A wire-stripping machine draws wire between two brush wheels until its end meets this stop, which sets the bared length. The operator moves it by hand along a clear side plate.

- Datum: depth inward from the plate's inner face, distance behind the wheels' axes, height from the lower wheel's top.
- Stop face: adjustable at least from 20 to 55 behind the axes.
- Plate: 6 thick, polycarbonate. Its slot, 8 wide at height -18, runs from 7 to 65 behind the axes, and on to 70.5 as a groove 3.8 deep.
- Clamp: an outside knob, whose M5 stud reaches depth 10.
- Wheels: 32 across, at depths 17.5 to 42.5. Nuts end at depth 6.7, M8 spindles at 1.5.
- Hood: far wall at depth 47.5, rear wall 80 behind the axes.
- Wire: up to 5 thick, lying on the lower wheel, pushes with 20 N.
- Dry, with copper dust.
- Quantity: 500 a year.

The stop is a 3 mm blade on a shoe that slides along the plate. The blade is 45 long, so it passes the wheels' far edge by 2.5 and stays 2.5 short of the hood's wall. Its top is 8 above the lower wheel, 3 more than the thickest wire.

A tongue 7.9 wide and 16.5 long runs in the slot and keeps the wire's push from turning the stop. It is 3.5 high in a groove of 3.8, so the shoe seats on the plate first. The face can stand 16.5 to 63.5 behind the axes; at the short end it clears a new wheel by 0.5. The shoe is 6 thick, which leaves 0.7 to the wheel nuts.

Wire at the far edge pushes 36.5 from the shoe: 20 x 36.5 / (41 x 3² / 6) = 12 MPa if the whole height shares it. Acetal bears that, and slides dry on polycarbonate. But the push stretches the blade's front, where a sharp corner with the shoe can double the stress, and acetal cracks from notches under repeated pushes. So the front corner has a fillet of 1, which holds the peak to about 1.3 x 12 = 16 MPa and stays 0.5 clear of the stud. The fillet of 3 is behind, on the side that is pressed. The M5 thread runs through tongue and shoe, 9.5 long. Milling from a block avoids a mould at 500 a year.

The model, in build123d:

```python
"""Length stop. Origin: the clamp stud, on the face that slides on the side plate, at height -18.

Depth runs toward -x, the distance behind the axes toward y, and height toward z.
"""

import math
from build123d import *

STOP_SLOT_W = 8
STOP_FACE, STOP_T, STOP_W = 4, 3, 45                # the face lies behind the stud
STOP_SHOE, STOP_SHOE_T, STOP_R, STOP_HEIGHTS = (-5.5, 11), 6, 3, (-15, 26)
STOP_FRONT_R = 1                                    # in the corner that the wire's push stretches; it stays clear of the stud
TONGUE_L, TONGUE_W, TONGUE_H = STOP_SHOE[1] - STOP_SHOE[0], STOP_SLOT_W - 0.1, 3.5      # as long as the shoe, so that the knob can't cock it


def across(x):
    """The plane square to the spindles at x; its sketches are drawn in y and z."""
    return Plane.YZ.offset(x)


def along(x, y, z):
    """A place whose z runs along the spindles, and whose y points up."""
    return Location(Plane(origin=(x, y, z), x_dir=(0, 1, 0), z_dir=(1, 0, 0)))


def corners(sketch, *points):
    """The sketch's corners that lie nearest to the points."""
    return [min(sketch.vertices(), key=lambda v: math.dist((v.X, v.Y), p)) for p in points]


def drill(places, diameter, depth):
    """Flat-bottomed holes that go in against each place's z."""
    return [place * Solid.make_cylinder(diameter / 2, depth, Plane.XY.offset(-depth)) for place in places]


def stop_tongue():
    with BuildSketch(across(0)) as tongue:
        with Locations((sum(STOP_SHOE) / 2, 0)):
            SlotOverall(TONGUE_L, TONGUE_W)
    return tongue.sketch


low, high = STOP_HEIGHTS
with BuildPart() as stop:
    with BuildSketch(Plane.XY.offset(low)) as plan:
        with Locations((0, STOP_SHOE[0])):
            Rectangle(STOP_SHOE_T, STOP_SHOE[1] - STOP_SHOE[0], align=(Align.MAX, Align.MIN))
        with Locations((0, STOP_FACE)):
            Rectangle(STOP_W, STOP_T, align=(Align.MAX, Align.MIN))
        fillet(corners(plan, (-STOP_SHOE_T, STOP_FACE + STOP_T)), STOP_R)
        fillet(corners(plan, (-STOP_SHOE_T, STOP_FACE)), STOP_FRONT_R)
    extrude(amount=high - low)
    extrude(stop_tongue(), amount=TONGUE_H)
    add(drill([along(TONGUE_H, 0, 0)], 5, TONGUE_H + STOP_SHOE_T), mode=Mode.SUBTRACT)      # M5

result = stop.part
```
